Please design the corner upright of a welded machine cabinet. The cabinet is 360 x 636 mm outside, and one upright stands in each corner with its outer faces on that outline. It stands on a foot plate, 15 mm above the floor, and carries a heavy top plate whose underside is at 585 mm. Horizontal rails join the uprights at top and bottom, and are cut to suit you. Flat panels close the walls from outside. Their edges end 52 mm from the corner on the short walls and 48 mm on the long ones, and must land on your part. Reckon with 3 kN straight down on one corner: the whole 250 kg workpiece plus a share of the machine. Indoor workshop. We need 600 a year.

The part has to carry little and offer two flat outer faces at a right angle, which is what rolled angle already is. I take 60 x 60 x 5 in S235, sawn square to 570 mm, the distance between foot plate and top plate. Nothing is drilled.

The panels set the leg. With 60 mm, they lap the post by 8 mm on the short walls and 12 mm on the long ones; a 50 mm leg would miss the short wall's panel.

Strength is no issue: 3,000 N on 575 mm² is 5 MPa. The 5 mm thickness gives the fillet welds to the plates and rails enough metal. A square tube would also carry the load, but it closes off the corner inside and gains nothing here.

CAD program (CadQuery, mm):

```python
"""Post. z = 0 is its lower end, on the foot plate, 15 mm above the floor; its outer corner is at x = y = 0."""

import cadquery as cq

FOOT_T = 15
TOP_Z = 600
TOP_T = 15
CAB_H = TOP_Z - TOP_T - FOOT_T
POST_LEG = 60
ANGLE_T = 5


def make_post():
    return (
        cq.Workplane("XY")
        .polyline(
            [
                (0, 0),
                (POST_LEG, 0),
                (POST_LEG, ANGLE_T),
                (ANGLE_T, ANGLE_T),
                (ANGLE_T, POST_LEG),
                (0, POST_LEG),
            ]
        )
        .close()
        .extrude(CAB_H)
    )


result = make_post()
```
